- Purpose: fix the last clamp of a pipe welding machine to the end of a guide rod.
- Datum: the clamp's inner face, on the rod's axis.
- The clamp has a 70 mm bore, 48 mm long.
- The rod is 45 mm thick and steps down to a 32 mm journal. Its shoulder lies 5 mm before the datum, has a 0.8 mm fillet at its root and is flat out to 42 mm diameter.
- Behind the clamp, a collar of 84 mm diameter must press on the clamp itself.
- An M16 screw in the rod's end pulls shoulder, clamp and collar together.
- When the machine opens, the shoulder also pushes toward the clamp with up to 19.8 kN.
- The clamp mustn't shift sideways on the rod, as that would offset the pipe ends.
- Quantity: 300 a year.

The rod's shoulder is far smaller than the clamp's bore, so something has to spread its push. A flanged bush does this and also centres the clamp on the journal. Seat, flange and 32 mm bore are turned in one chucking, so they share an axis.

The flange is 5 mm thick, which is the room before the clamp, and 84 mm across. Opening shears it with 19,800 / (π × 70 × 5) = 18 MPa. The shoulder touches only a ring from 34 to 42 mm, about 470 mm², which gives 42 MPa. The screw's pull comes on top of both. Tightened to 100 N m it is about 40 kN, so 59.8 kN in all: 54 MPa in shear and 127 MPa on the shoulder. The same load bends the flange's rim, which bears on the clamp about 4 mm out from its root at the 69 mm relief, with 59,800 × 4 × 6 / (π × 69 × 5²) = 265 MPa. Normalised C45 yields at about 300 MPa, so I use that. Fully tightened, an M16 screw of class 8.8 pulls with about 80 kN and would bend the rim with 442 MPa, so 100 N m is the limit.

A 1 mm chamfer in the bore clears the fillet at the shoulder. The far end stops 0.5 mm inside the clamp, so the collar presses on the clamp and not on the bush. The seat is 0.07 mm oversize for a press fit, with a relief under the flange.

The part in CadQuery (millimetres):

```python
"""Anchor bush. Seats the last jaw on the rod's journal. Its flange takes the opening force to the rod's shoulder.
The origin is in the middle of the clamp's bore, 24 mm behind the brief's datum; z points away from the shoulder."""

import cadquery as cq

JAW_W = 48
THRUST_D = 84
JOURNAL_D = 32
ANCHOR_T = 5
NECK_D = 70

r, rim, face, end = (NECK_D + 0.07) / 2, THRUST_D / 2, -JAW_W / 2, JAW_W / 2 - 0.5

# flange
part = (
    cq.Workplane("XY", origin=(0, 0, face - ANCHOR_T))
    .circle(rim)
    .extrude(ANCHOR_T)
    .faces("<Z")
    .edges()
    .chamfer(1)
)

# neck
part = (
    part.faces(">Z")
    .workplane()
    .circle((NECK_D - 1) / 2)  # lets the flange seat
    .extrude(2)
    .faces(">Z")
    .workplane()
    .circle(r)
    .extrude(end - face - 2)
    .faces(">Z")
    .edges()
    .chamfer(1)
)

# chamfered bore
part = (
    part.faces(">Z")
    .workplane()
    .hole(JOURNAL_D)
    .edges("%CIRCLE")
    .edges(cq.selectors.RadiusNthSelector(0))
    .chamfer(1)
)

result = part
```
